In a drone's camera gimbal this arm hangs from the yaw motor and carries the roll motor. Its datum is the yaw axis at the lower face of the yaw motor. The roll axis runs fore and aft, 24 mm below, and the roll motor's rear face lies 24 mm behind the datum. Both motors are 24 mm across and 12 mm long, with two M2 threads 7 mm either side of a 4 mm hollow shaft for leads. Yaw must stop at ±93 degrees against two M2 screws beside the yaw motor, 14.6 mm from its axis and 105 degrees either way from straight back. Roll must stop at ±32 degrees against a finger on the next arm, 12.8 to 16.4 mm from the roll axis and 16 degrees wide, which points to the right, seen from the front, when level. About 50 g hangs here, 12 N in a hard landing. 200 a year, outdoors.

Two motor faces at right angles call for an L: two 20 mm discs, 3 mm thick, joined by a web 9 mm wide. PA12 is light enough for a moving part, and printing forms the stops in the same piece. It is built lying on its side, so the bend lies within the layers.

The web deepens from 3 mm at the yaw axis to 6 mm at the corner, where the moment is greatest. The upright takes that moment on down and is thinnest just above the rear disc, at about 3.8 mm: 12 N x 24 mm / (9 x 3.8² / 6 mm³) = 13 MPa, low for PA12.

A finger 4 mm wide rises beside the yaw motor and meets the two screws at ±93 degrees. Two ears on the rear disc, from 40 to 56 degrees either side, catch the next arm's finger at ±32.

Both discs have a 4 mm hole for the leads. The yaw screws' heads are sunk 1.5 mm.

The part in FreeCAD (millimetres):

```python
"""Yaw arm. Its origin is on the yaw axis, at the rotor's face."""

import FreeCAD as App
import Part
from FreeCAD import Vector

YAW_Y = -172
CAMERA_Z = 141
CLEAR = {1.6: 1.8, 2: 2.4, 2.5: 2.9, 3: 3.4, 4: 4.5}
MOUNT_Z = 188.5
GIMBAL_T = 1.5
DAMPER_H = 10
CRADLE_Z = MOUNT_Z - DAMPER_H - GIMBAL_T
PAN_MOTOR = (24, 12, 7)
HOLLOW_D, ARM_T, ARM_W, ROLL_Y = 4, 3, 9, -148
ROLL_RANGE = 32
STOP_R = (12.8, 16.4)
STOP_W = 4
STOP_HALF = 8


def rod(d, start, way, length):
    return Part.makeCylinder(d / 2, length, Vector(*start), Vector(*way))


def block(x, y, z):
    return Part.makeBox(x[1] - x[0], y[1] - y[0], z[1] - z[0], Vector(x[0], y[0], z[0]))


def sector(radii, angles, z):
    """Part of a ring about Z."""
    points = [(radii[0], z[0]), (radii[1], z[0]), (radii[1], z[1]), (radii[0], z[1]), (radii[0], z[0])]
    face = Part.Face(Part.makePolygon([Vector(r, 0, h) for r, h in points]))
    ring = face.revolve(Vector(0, 0, 0), Vector(0, 0, 1), angles[1] - angles[0])
    return ring.rotated(Vector(0, 0, 0), Vector(0, 0, 1), angles[0])


YAW_ARM_Z = CRADLE_Z - PAN_MOTOR[1]

back, down, bolt = ROLL_Y - YAW_Y, CAMERA_Z - YAW_ARM_Z, PAN_MOTOR[2]

part = rod(20, (0, 0, -ARM_T), (0, 0, 1), ARM_T)
plate = rod(20, (0, back, down), (0, 1, 0), ARM_T)

side = [(0, 0), (0, -ARM_T), (back, -ARM_T - 3), (back, down), (back + ARM_T, down), (back + ARM_T + 2, 0), (0, 0)]
web = Part.Face(Part.makePolygon([Vector(-ARM_W / 2, y, z) for y, z in side])).extrude(Vector(ARM_W, 0, 0))
corners = [e for e in web.Edges
           if abs(e.CenterOfMass.x) < 0.01 and e.CenterOfMass.y > back - 1 and e.CenterOfMass.z > -9]
web = web.makeFillet(5, corners)

# the yaw stop's finger and the roll stop's two ears
stops = [block((-STOP_W / 2, STOP_W / 2), STOP_R, (-1, PAN_MOTOR[1] - 1.5))]
roll = App.Placement(Vector(0, back, down), App.Rotation(Vector(1, 0, 0), -90))
for s in (1, -1):
    ear = sector((9, STOP_R[1]), sorted(s * (ROLL_RANGE + k * STOP_HALF) for k in (1, 3)), (0, ARM_T))
    stops.append(ear.transformed(roll.toMatrix()))

part = part.multiFuse([plate, web] + stops).removeSplitter()

holes = ((0, HOLLOW_D), (bolt, CLEAR[2]), (-bolt, CLEAR[2]))
for x, d in holes:
    part = part.cut(rod(d, (x, 0, 0), (0, 0, -1), 8))
for x in (bolt, -bolt):
    part = part.cut(rod(4.4, (x, 0, -ARM_T / 2), (0, 0, -1), 3))
for x, d in holes:
    part = part.cut(rod(d, (x, back, down), (0, 1, 0), 8))

result = part.removeSplitter()
Part.show(result)
```
